Halfway through the winding of a transformer's low-voltage coil, this part is laid round the copper foil to hold open a vertical oil duct 5.1 mm wide, and the outer turns of foil are then wound tightly over it. The duct's inner wall is an oval of radius 119 mm about two centres, 40 mm in front of and 60 mm behind the limb's axis, and the foil is 520 mm high; for 116 mm across the rear the duct is left out, because a copper lead bar begins there 180 mm behind the axis. Oil must rise freely through the duct at up to 100 °C and the outer foil must stay nearly round; 600 are needed a year.

The duct needs supports that run with the oil and go on in one piece during winding. So I glue upright pressboard sticks, 5 wide, to a single layer of 0.25 paper, about 5 thick in all.

The sticks stand at most 25 apart. On the curves this leaves about 19 between them, where the next foil lies as a chord and dips 19² / (8 x 124) = 0.4, little against a duct of 5.1. The sticks block only about a fifth of the way round.

Across the rear 116 there are no sticks, since the lead bar takes their room, and the paper stops there too. A closed ring of paper can't be laid round a half-wound coil, whose foil must still pass from the inner turns to the outer ones. Its outside would also lie 179.25 behind the axis, and the outer turns, which pass inside the bar's face at 180, would have 0.75 left, less than one thickness of the 1.4 foil. So the mat is open there from top to bottom: it wraps round the coil in one piece, and the foil passes out between its two ends. It is 514 high, within the foil's height.

The part in CadQuery (millimetres):

```python
"""LV duct mat."""

import math
import cadquery as cq

COIL_STRAIGHT, LEAD_BULGE = 40, 20  # oval coils, longer at the rear where the lead bars lie
STICK_W, STICK_PITCH, MAT_T, MAT_PAPER, DUCT = 5, 25, 5, 0.25, 5.1  # duct mats: sticks on a paper backing
LV_DUCT_R = 119
LV_DUCT_SHUT = 116
COIL_H = 540
END_RING_T = 10
WINDING_H = COIL_H - 2 * END_RING_T
MAT_H = WINDING_H - 6


def oval(radius, bulge, height):
    straight = 2 * COIL_STRAIGHT + bulge
    return (
        cq.Workplane("XY")
        .center(0, bulge / 2)
        .slot2D(straight + 2 * radius, 2 * radius, 90)
        .extrude(height)
    )


def mat_backing(radius, height):
    return oval(radius + MAT_PAPER, LEAD_BULGE, height).cut(oval(radius, LEAD_BULGE, height))


def stick_count(length):
    return math.ceil(round(length) / STICK_PITCH)


def arc_sticks(center_y, radius, start, sweep, height):
    """Sticks spread evenly along an arc, angles in degrees."""
    count = stick_count(radius * math.radians(sweep))
    step = sweep / count
    return (
        cq.Workplane("XY")
        .center(0, center_y)
        .polarArray(radius, start + step / 2, step, count, fill=False)
        .rect(MAT_T, STICK_W)
        .extrude(height)
    )


def side_sticks(radius, height):
    """Sticks along the two straight sides."""
    straight = 2 * COIL_STRAIGHT + LEAD_BULGE
    count = stick_count(straight)
    return (
        cq.Workplane("XY")
        .center(0, LEAD_BULGE / 2)
        .rarray(2 * radius, straight / count, 2, count)
        .rect(MAT_T, STICK_W)
        .extrude(height)
    )


radius = LV_DUCT_R
height = MAT_H
middle = radius + DUCT / 2
front_y, rear_y = -COIL_STRAIGHT, COIL_STRAIGHT + LEAD_BULGE

# Open all round the winding, but for the lead bars.
rear_sweep = math.degrees(math.acos(LV_DUCT_SHUT / 2 / middle))

# The paper stops there too, so that the mat wraps round a half-wound coil and the foil passes out between its ends.
rear_opening = cq.Workplane("XY").center(0, rear_y + radius).rect(LV_DUCT_SHUT, radius).extrude(height)

result = (
    mat_backing(radius, height)
    .cut(rear_opening)
    .union(side_sticks(middle, height))
    .union(arc_sticks(front_y, middle, 180, 180, height))
    .union(arc_sticks(rear_y, middle, 0, rear_sweep, height))
    .union(arc_sticks(rear_y, middle, 180 - rear_sweep, rear_sweep, height))
)
```
